- Strengthens a thin back wall where one anchor screw holds a wall cabinet. There are four per cabinet, 12,000 a year.
- Datum: the keyhole's centre; x toward the nearer side wall, y toward the nearer lid.
- Back wall: 1.52 steel with a 16 mm hole and an 8.5 slot reaching 18 both ways along y. The M8 screw must pass and slide here too.
- Lid's inner face at y 53. Side wall's inner face at x 83.5, with a 1.5 bend radius in the corner.
- Two cable-tie slits in the back wall, 14 x 2, at y 25 and 37, must stay usable.
- Pull from the anchor: up to 1.8 kN, straight out of the wall.
- It should fit all four corners. Dry indoor air.

A pull of 1.8 kN on one screw head would bend 1.52 sheet locally. This plate is S355, 4.76 thick, which by thickness alone gives (4.76/1.52)² = 9.8 times the sheet's bending strength.

It is 110 x 89. One edge reaches the lid at y 53, so a weld there takes part of the pull straight into the lid. On the side wall's side it stops at x 80, clear of the bend.

The keyhole repeats the wall's. Because its slot runs both ways, one flat plate turned over serves every corner.

A 16 x 16 window uncovers both tie slits and leaves 5 mm of steel between itself and the slot. Laser cutting makes the outline and both openings in one go. Tumbling takes off the sharp edges, and the plate is coated together with the wall section.

The model, in CadQuery:

```python
"""Keyhole plate."""

import cadquery as cq

SHELL_H = 631
T = 1.52
HEAVY_T = 4.76
SLIT = 2
KEYHOLE_Z = 261
KEYHOLE_D = 16
KEYHOLE_L = 36
KEYHOLE_W = 8.5
TIE_SLIT_L, TIE_SLIT_ZS = 14, (286, 298)
DOUBLER_XS, DOUBLER_ZS = (-30, 80), (-36, SHELL_H / 2 - T - KEYHOLE_Z)  # a plate on each keyhole takes the anchor's pull


def keyhole():
    hole = cq.Workplane("XY").circle(KEYHOLE_D / 2).extrude(HEAVY_T, both=True)
    slot = cq.Workplane("XY").slot2D(KEYHOLE_L, KEYHOLE_W, 90).extrude(HEAVY_T, both=True)
    return hole.union(slot)


(left, right), (low, high), (first, last) = DOUBLER_XS, DOUBLER_ZS, TIE_SLIT_ZS
plate = (
    cq.Workplane("XY")
    .box(right - left, high - low, HEAVY_T)
    .edges("|Z")
    .fillet(3)
    .translate(((left + right) / 2, (low + high) / 2, 0))
)
window = (  # a window over the two slits
    cq.Workplane("XY")
    .box(TIE_SLIT_L + SLIT, last - first + 2 * SLIT, 2 * HEAVY_T)
    .edges("|Z")
    .fillet(SLIT)
    .translate((0, (first + last) / 2 - KEYHOLE_Z, 0))
)

result = plate.cut(keyhole()).cut(window)
```
